This window protects a green one-colour picture tube and improves its contrast. It is fixed to the back of a plastic frame whose opening is 98 x 92 mm, with a flat rear edge 2.5 mm wide all round. The tube's glass lies 3 mm behind that edge and must not be touched, even when someone wiping the screen presses its middle with 15 N. Order quantity: 300 a year.

The window is flat and clear, so it is cut by laser from green-tinted acrylic sheet and needs no tool. The tint passes the tube's own colour and darkens reflected room light.

At 106 x 100 mm it covers the whole 2.5 mm edge with 1.5 mm to spare on each side, which leaves room to place it while the adhesive is wet. The corners have a 6 mm radius.

Thickness is settled by the gap. At 2 mm, a 15 N push bends the middle by about 0.7 mm, and 1 mm is free behind it. At 1.5 mm it would bend about 1.6 mm and touch the glass; 3 mm would leave no gap at all.

The part in CadQuery (millimetres):

```python
"""Screen window."""

import cadquery as cq

SCREEN = (98, 92)
WINDOW_T = 2

result = (
    cq.Workplane("XY")
    .rect(SCREEN[0] + 8, SCREEN[1] + 8)
    .extrude(WINDOW_T)
    .edges("|Z")
    .fillet(6)
)
```
